- **Task:** turn oil pressure into push and pull in a cylinder that moves one tine of a scrap grab.
- **Bore:** 80 mm H7, ground steel.
- **Rod:** seat of 27.94 mm; shoulder 40 mm across with a 1 mm chamfer. An M27 × 2 nut, 27 mm long, clamps the other face.
- **Length available:** 217 mm between the cylinder's inner ends, for piston, nut and a travel of 122.5 mm. Stops outside the cylinder end the travel, so some room must remain at both ends.
- **Pressure:** 20 MPa working, 25 MPa peaks, from either side.
- **Side loads:** small but constant, as the cylinder swings; steel must not rub on steel.
- **Made:** 150 a year, resealed in service.

Nut, travel and piston share 217 mm. With a 60 mm piston, 7.5 mm is left over for the two ends, so the outside stops always act first.

I turn it from C45 bar, with bore and grooves in one chucking so that they run true to each other. The outside is 79.4 mm. Two grooves, 10 mm wide and 36 mm apart between centres, hold guide tape that keeps the steel off the bore. Between them lies one groove for a double-acting seal, 64.5 mm at its floor and 6.3 mm wide.

Oil could also creep along the rod's seat, so the 28 mm bore has a groove for an O-ring.

The highest stress is where the piston pushes on the rod's shoulder. At 25 MPa about 110 kN passes through the ring between 29 and 38 mm, which is 474 mm². That gives 232 MPa. The nut's clamping force comes on top, and it can't be small. Oil on the rod's side pulls the piston away from the shoulder: 25 MPa on the ring between 40 and 80 mm is 94 kN. With less clamping than that the piston can lift and work the nut's thread, so the nut is tightened to about 100 kN. The shoulder then carries up to 210 kN, or 443 MPa. The piston's clamped face, of C45, bears about 600 MPa, but the rod is drawn in S355, which yields near 350 MPa: its narrow shoulder would be pressed in, and the nut would lose its clamping. So the rod must change to 42CrMo4, tempered to a yield point of 650 MPa, and be preheated when its eye is welded on.

The part in FreeCAD (millimetres):

```python
"""Piston."""

import FreeCAD as App
import Part
from FreeCAD import Vector


def groove(mouth, bottom, start, width):
    """The contour of a groove as (diameter, z), from two diameters, and the place along the axis."""
    return [(mouth, start), (bottom, start), (bottom, start + width), (mouth, start + width)]


def stepped(d, length, edge, grooves, bore=False):
    """A turned contour as (diameter, z), with chamfered ends and its grooves in order along the axis."""
    way = 1 if bore else -1
    points = [(d + way * 2 * edge, 0), (d, edge)]
    for g in grooves:
        points += g
    return points + [(d, length - edge), (d + way * 2 * edge, length)]


def half_section(outside, inside):
    """The face that is revolved to a turned piece."""
    points = [Vector(d / 2, 0, z) for d, z in [*outside, *reversed(inside)]]
    return Part.Face(Part.makePolygon(points + points[:1]))


BORE = 80
PISTON_D, PISTON_LENGTH, PISTON_BORE = BORE - 0.6, 60, 28
PISTON_GUIDES = [groove(PISTON_D, 75, z, 10) for z in (7, PISTON_LENGTH - 17)]
PISTON_SEAL = groove(PISTON_D, 64.5, (PISTON_LENGTH - 6.3) / 2, 6.3)
PISTON_RING = groove(PISTON_BORE, 32, 42, 3.4)
PISTON_OUTSIDE = stepped(PISTON_D, PISTON_LENGTH, 1.0, [PISTON_GUIDES[0], PISTON_SEAL, PISTON_GUIDES[1]])
PISTON_INSIDE = stepped(PISTON_BORE, PISTON_LENGTH, 0.5, [PISTON_RING], bore=True)

piston = half_section(PISTON_OUTSIDE, PISTON_INSIDE).revolve(Vector(0, 0, 0), Vector(0, 0, 1), 360)

result = piston
Part.show(result)
```
